People carry a small rover by its timber sides, so each end of its metal cross members needs a joint to the side that can take 125 N of upward pull. The member stops 1 mm short of the side's inner face, and its top offers two M5 bolts, 24.3 and 37.3 mm from that face. On the side, a plywood batten 21 mm wide and 12 mm thick rises at least 45 mm above the member and takes 3.5 mm wood screws. The side must come off for service with a screwdriver, from inside. Yearly need: 20.

I fold an L from 3 mm 5052 aluminium, 20 mm wide to stay on the batten. The foot lies on the member, 45 mm long to take both bolts, and the leg stands 41 mm up the batten.

Lifting the side peels the foot upward from the first bolt. From the edge of the bolt head the lever is 19.5 mm, so 125 N makes 2.4 N m; over 20 × 3 mm that is 81 MPa. Even if the hole's own section took the whole moment, it would see 140 MPa, still below the sheet's yield of about 160. In 2 mm sheet the same section would reach 315 MPa and fold.

Two 4 mm holes in the leg, at 16 and 34 mm up, pass the wood screws with room for a screwdriver above the member. The free corners are rounded to 3 mm, as hands reach in here.

The part in CadQuery (millimetres):

```python
"""Board cleat. Joins the end of a cross member to a batten; the boards are the handholds, and lifted by its nose the outermost cleat bears 125 N, 80 MPa"""

import cadquery as cq

SHEET = 2  # most brackets; every inside bend radius is one thickness
CLEAR = {3: 3.4, 4: 4.5, 5: 5.5}  # clearance holes by screw size
WOOD_CLEAR = 4
TRIM, PLY, FRAME = 6, 4, 12
BRACKET_BOLTS = (14, 27)
CLEAT_WIDE, CLEAT_THICK, CLEAT_FOOT, CLEAT_LEG, CLEAT_SCREWS = 20, 3, 45, 41, (16, 34)
SLIDE_THICK = 12.7
SLIDE_Y = 146
width = 193
inside = width - TRIM - PLY - FRAME
grip = SLIDE_Y + SLIDE_THICK + SHEET  # outer face of the slide brackets
CLEAT_BOLTS = [inside - grip + k for k in BRACKET_BOLTS]

bend = 2 * CLEAT_THICK  # outside bend radius
cleat = (
    cq.Workplane("XZ")
    .moveTo(-CLEAT_FOOT, 0)
    .lineTo(-bend, 0)
    .tangentArcPoint((0, bend), relative=False)
    .lineTo(0, CLEAT_LEG)
    .lineTo(-CLEAT_THICK, CLEAT_LEG)
    .lineTo(-CLEAT_THICK, bend)
    .tangentArcPoint((-bend, CLEAT_THICK), relative=False)
    .lineTo(-CLEAT_FOOT, CLEAT_THICK)
    .close()
    .extrude(CLEAT_WIDE / 2, both=True)
    .edges("(|X and >Z) or (|Z and <X)")
    .fillet(3)
)
bolt_holes = (
    cq.Workplane("XY")
    .pushPoints([(-k, 0) for k in CLEAT_BOLTS])
    .circle(CLEAR[5] / 2)
    .extrude(CLEAT_THICK)
)
screw_holes = (
    cq.Workplane("YZ")
    .pushPoints([(0, z) for z in CLEAT_SCREWS])
    .circle(WOOD_CLEAR / 2)
    .extrude(-CLEAT_THICK)
)

result = cleat.cut(bolt_holes).cut(screw_holes)
```
